A probe positioner for wafer testing stands on a ground steel platen and is held there by magnets. This part is its bottom plate.

- Positions are x/y in mm from the centre of the positioner's aluminium base, x forward. The base's rear face is at x −19.05.
- The platen face is flat. The part must sit on it without rocking.
- Four magnets, 8 mm across and 2 mm thick, are bonded from below to a steel plate above this part, at −5/±12 and 31/±12. They must not touch the platen, and this part must lead their flux into it.
- Four M2.5 screws come down at ±15/±22 and reach 2.5 mm below that steel plate. They hold this part and must not touch the platen.
- Lifting off by hand takes 20 to 60 N.
- Width is 60 mm at most.
- Room air, 15 to 35 °C; 500 a year.

The plate has two jobs: a flat foot, and the outer pole of four magnets. Both suit mild steel S235, laser cut with through holes only. The screw holes are then tapped M2.5, the lower face is ground flat and the plate is phosphated.

The thickness of 2.9 mm holds the magnets 0.9 mm above the platen and ends the screws 0.4 mm above it. Each screw has 2.5/0.45 = 5.6 turns of thread. If the front pair takes the whole pull, that is 60/2 = 30 N each.

The magnet holes are 10 mm across, which leaves a 1 mm gap all round. Steel touching a magnet's side would lead flux straight across, past the platen.

The outline is 63.5 × 50.8 mm, flush with the base at the rear. It runs forward so that the front magnets also have steel all round, with 8.45 mm ahead of their holes. The pull-off force is still to be tested.

The part in build123d (millimetres):

```python
"""Sole plate."""

from build123d import *

M2_5 = 2.5
STAGE = 38.1
HALF = STAGE / 2
BASE_L, BASE_W, PLATE_T = 63.5, 50.8, 3
SOLE_T = PLATE_T - 0.1  # ground flat for the station's steel platen
MAGNET_HOLE = 10
MAGNETS = [(x, y) for x in (-5, 31) for y in (-12, 12)]
SOLE_SCREWS = [(x, y) for x in (-15, 15) for y in (-22, 22)]
FROM_LEFT = (Align.MIN, Align.CENTER)

with BuildPart() as sole:
    with BuildSketch():
        with Locations((-HALF, 0)):
            Rectangle(BASE_L, BASE_W, align=FROM_LEFT)
        with Locations(*MAGNETS):
            Circle(MAGNET_HOLE / 2, mode=Mode.SUBTRACT)
    extrude(amount=SOLE_T)
    with Locations(*SOLE_SCREWS):
        Hole(M2_5 / 2)

result = sole.part
```
